Cover the middle of a bait boat's main circuit board, so that fingers and loose leads stay off its components while every socket can still be plugged.

Datum: the board's centre, on the rim of the tray that holds it; z points away from the board, mm. The rim is 127 x 77 outside and 2 thick. The board, 120 x 70, has its component face at z -2.4. Sockets stand along both short ends, from x ±38.4 outward. A radio module at x 0, y -21 reaches z 1.1. Its aerial lead, 1.2 thick, is plugged in first, arches to z 7 and leaves toward -y at x 0.

Tray and lid share four screws into the deck's posts, at x ±54, y ±44.5, with 2.9 thread. The assembly hangs face down inside a closed hull, damp at times, and the lid carries little beyond its own weight. 10,000 a year.

The sockets set the width and the aerial lead sets the depth. I mould the lid in ABS as a shallow box with 2 mm walls, 74 mm wide and 77 mm long.

- At 74 mm it ends 1.4 mm short of the nearest sockets, so both rows stay open.
- Its 77 mm length lands on the tray's rim at both long sides. Over the board it leaves a 2.4 mm gap, so it guards against touch and does not seal.
- It is 11 mm high outside and 9 mm inside, which clears the lead's arch.
- A notch in the -y wall, 4 mm wide at the rim and 8 mm deep, lets the lead out. It is open at the rim, so the lid goes on after the lead is plugged.
- Four ears, 2 mm thick, reach out past the box to the screws, with 3.4 mm holes.

The part in CadQuery (millimetres):

```python
"""Board lid."""

import cadquery as cq

PORT, STARBOARD = 1, -1
SIDES = (PORT, STARBOARD)
DRAFT = 1
CLEAR_D = 3.4
BOX_WALL = 2
LID_H = 11
LID_W = 74
MAIN_BOARD = (120, 70)
BOX_L = MAIN_BOARD[1] + 7
BOX_EAR_R = 4.5
BOX_SCREWS = [(side * 54, end * (BOX_L / 2 + 6)) for side in SIDES for end in SIDES]


def drafted(width, length, radius, height):
    """A centred, round-cornered block that narrows toward its top."""
    outline = cq.Sketch().rect(width, length).vertices().fillet(radius)
    return cq.Workplane("XY").placeSketch(outline).extrude(height, taper=DRAFT)


def box_ears(inner_x):
    """Four ears, from inner_x out to the screws."""
    x, y = BOX_SCREWS[0]
    inner_y = BOX_L / 2 - 1.5
    outer_x, outer_y = x + BOX_EAR_R, y + BOX_EAR_R
    return (
        cq.Workplane("XY")
        .rarray(inner_x + outer_x, inner_y + outer_y, 2, 2)
        .rect(outer_x - inner_x, outer_y - inner_y)
        .pushPoints(BOX_SCREWS)
        .circle(CLEAR_D / 2)
        .extrude(BOX_WALL)
    )


def coax_notch():
    """The antenna's lead, plugged in before the lid goes on, leaves by this."""
    top = LID_H - BOX_WALL - 1
    return (
        cq.Workplane("XZ", origin=(0, -BOX_L / 2 + BOX_WALL + 0.3, 0))
        .polyline([(2, 0), (1.6, top), (-1.6, top), (-2, 0)])
        .close()
        .extrude(BOX_WALL + 0.4)
    )


lid = (
    drafted(LID_W, BOX_L, 3, LID_H)
    .union(box_ears(LID_W / 2 - 10))
    .cut(drafted(LID_W - 2 * BOX_WALL, BOX_L - 2 * BOX_WALL, 1, LID_H - BOX_WALL))
    .cut(coax_notch())
)

result = lid
```
